- Half of a fixed axle sleeve in a track wheel. Two of them meet at the wheel's middle plane, which is the datum.
- An M16 bolt runs through both and is tightened to 120 N·m. The sleeves must take its whole clamping force.
- Frame plates stand 40 mm from the middle plane on both sides.
- Each half carries a bearing's inner ring: 25 mm bore, from 23.5 to 35.5 mm out, about 32 mm across its face. The outer ring is pressed into the wheel.
- The balls must take none of the clamping force, but the wheel may not wander by more than 0.5 mm.
- Radial load on the wheel: up to 4.4 kN.
- Wet and muddy surroundings; bearings are sealed.
- 1,200 a year.

Clamping force and bearing have to be kept apart. The bush is therefore 40 mm long, exactly from middle plane to frame plate, and the pair forms a solid column.

The bearing's ring slides on a 24.99 mm journal. A 30 mm shoulder starts 0.15 mm beyond the ring, so the wheel floats 0.3 mm in all and the ring is never squeezed. At 30 mm the shoulder touches only the inner ring.

The bolt pulls about 120 / (0.2 x 0.016) = 37 kN. The smallest butt face, inside its chamfer, has 260 mm², so the stress is 144 MPa, less than half the yield of drawn bar.

Free-cutting steel suits a small turned piece with two diameters and a 16.25 mm bore. It is zinc plated against rust, but the journal is masked to keep its fit.

CAD program (CadQuery, mm):

```python
"""Rear bush."""

import cadquery as cq

BOLT_BORE = 16.25  # bushes on the M16 axle bolts
BEARINGS = {6005: (25, 47, 12)}  # bore, outside, width
SHAFT_SLIDE = -0.01
ROLLER_SEAT = 23.5
WHEEL_FLOAT = 0.15
SHOULDER_D = 30
BEAM_IN = 40

WHEEL_BORE, _, WHEEL_BEARING_W = BEARINGS[6005]
seat = ROLLER_SEAT
end = BEAM_IN

r, bore, shoulder, neck = (WHEEL_BORE + SHAFT_SLIDE) / 2, BOLT_BORE / 2, seat + WHEEL_BEARING_W + WHEEL_FLOAT, SHOULDER_D / 2
bush = (
    cq.Workplane("XZ")
    .polyline([
        (bore, 0),
        (r - 0.3, 0),
        (r, 1),
        (r, shoulder),
        (neck, shoulder),
        (neck, end - 0.3),
        (neck - 0.3, end),
        (bore + 0.3, end),
        (bore, end - 0.3),
    ])
    .close()
    .revolve(360, (0, 0, 0), (0, 1, 0))
)

result = bush
```
